Background: a 3 mm fibre cable enters an optical plug, and a tug on it must end in the plug's housing, never in the fibres.
Datum: centre of the housing's rib, on the cable axis; x rearward; mm.
- Rib: 1.4 thick, cast and plated, with a notch 5.2 wide and its floor at z=-2. A soft conductive gasket closes over the part from z=2. Silver epoxy beds the part in the notch. The part must continue the housing's shield.
- Pull: 90 N rearward, carried by the cable's aramid yarn.
- Yarn and jacket are each to be clamped from outside by a crimped ring.
- Fibres: eight, stacked 1.0 x 0.5 in the cable. They spread to 1.1 off the axis at x=-2, and are to be potted over 3 of length.
- Room: 8.7 wide ahead of the rib; 7.8 wide behind it, with 0.7 corner radii.
- Number: 200,000 a year.

The pull and the shield both call for metal, and the shape for casting, so it is a zinc die casting plated with copper and nickel.

Two flanges straddle the rib. The front one takes the pull. It is 7.4 mm wide and 1.05 mm thick. The rear one is 7 mm wide, to clear the rounded corners behind the rib.

Behind them a 3.8 mm barb with two grooves, 0.12 mm deep, keys the yarn under the ring. At the first groove 90 N acts on about 7 mm², or 13 MPa. A cone leads down to a 2.5 mm stem, which backs the jacket so that the crimp can't crush the fibres.

The bore tapers from 2.7 mm at the front, where the fibres spread, to 1.3 mm in the stem. A single slide draws it forward. The stem's straight 3 mm holds the potting and keeps a 0.6 mm wall, save for the last 0.5 mm, where the jacket's lead-in thins it to 0.4 mm.

CAD program (FreeCAD, mm):

```python
"""Cable anchor. x runs rearward from the plug's tip, so the rib's centre, the brief's datum, is at x = 62.5 (ANCHOR_X); z = 0 is the cable's axis."""

import math

import FreeCAD as App
import Part
from FreeCAD import Vector

CORE_DRAFT = 3
PLAY = 0.1
GAP = 0.2
FILLET = 0.35
EDGE = 0.3
LEDGE = 0.5
RIB_T, ORGANIZER_X, ANCHOR_X, NOTCH_W, NOTCH_H = 1.4, 55, 62.5, 5, 4
FLANGE_T = 1.05
FLANGE_W = 7.4
RIB_PLAY, REAR_FLANGE_W = 0.15, 7  # room for the rib's draft and plating, and for the rounded corners behind it
BARB_X, BARB_L, BARB_D, YARN_GROOVE = ANCHOR_X + RIB_T / 2 + RIB_PLAY + FLANGE_T, 3.6, 3.8, 0.12
STEM_X, STEM_L, STEM_D, MOUTH, BORE = BARB_X + BARB_L + 1, 3, 2.5, 2.7, 1.3
STEM_END = STEM_X + STEM_L


def plan(corners, radius, z=0, inset=0):
    """A wire at height z that is symmetric about the cable's axis, from its square corners on one side, rounded and then moved inward by inset."""
    points = [Vector(x, -y, z) for x, y in corners] + [Vector(x, y, z) for x, y in corners[::-1]]
    arcs = []
    for i, point in enumerate(points):
        back = (points[i - 1] - point).normalize()
        ahead = (points[(i + 1) % len(points)] - point).normalize()
        centre = point + (back + ahead) * radius
        # outer corners tighten with the inset, inner corners widen
        r = radius - inset * ahead.cross(back).z
        arcs.append((centre - ahead * r, centre - (back + ahead).normalize() * r, centre - back * r))
    edges = []
    for i, (start, middle, end) in enumerate(arcs):
        edges.append(Part.Arc(start, middle, end).toShape())
        edges.append(Part.LineSegment(end, arcs[(i + 1) % len(arcs)][0]).toShape())
    return Part.Wire(edges)


def spool(x=0, rear_width=FLANGE_W):
    """The anchor's body: two flanges that straddle the rib at x."""
    a, b, front, rear, neck = RIB_T / 2 + RIB_PLAY, RIB_T / 2 + RIB_PLAY + FLANGE_T, FLANGE_W / 2, rear_width / 2, NOTCH_W / 2 - PLAY / 2
    corners = [(-b, front), (-a, front), (-a, neck), (a, neck), (a, rear), (b, rear)]
    height = NOTCH_H / 2
    inset = height * math.tan(math.radians(CORE_DRAFT))
    half = Part.makeLoft([plan(corners, EDGE), plan(corners, EDGE, height, inset)], True, True)
    body = half.fuse(half.mirror(Vector(0, 0, 0), Vector(0, 0, 1)))
    return body.translated(Vector(x, 0, 0))


def turned(profile):
    """Revolves a half section about the cable's axis."""
    points = [Vector(x, y, 0) for x, y in profile + profile[:1]]
    face = Part.Face(Part.makePolygon(points))
    return face.revolve(Vector(0, 0, 0), Vector(1, 0, 0), 360)


def anchor_bore(front):
    """Half section of the anchor's bore: a funnel, and the stem's straight part."""
    return [(front, 0), (STEM_END, 0), (STEM_END, BORE / 2), (STEM_X, BORE / 2), (2 * ANCHOR_X - BARB_X, MOUTH / 2), (front, MOUTH / 2)]


# barb with grooves that key the yarn, and the stem; cones lead ring and jacket on
barb = turned([
    (BARB_X - GAP, 0), (STEM_END, 0), (STEM_END, STEM_D / 2 - GAP), (STEM_END - LEDGE, STEM_D / 2), (STEM_X, STEM_D / 2),
    (BARB_X + BARB_L, BARB_D / 2), (BARB_X - GAP, BARB_D / 2),
])
grooves = [
    Part.makeTorus(BARB_D / 2 + FILLET - YARN_GROOVE, FILLET, Vector(BARB_X + BARB_L * k / 3, 0, 0), Vector(1, 0, 0))
    for k in (1, 2)
]
for groove in grooves:
    barb = barb.cut(groove)
bore = turned(anchor_bore(ORGANIZER_X))

anchor = spool(ANCHOR_X, REAR_FLANGE_W).fuse(barb).cut(bore).removeSplitter()

result = anchor
Part.show(result)
```
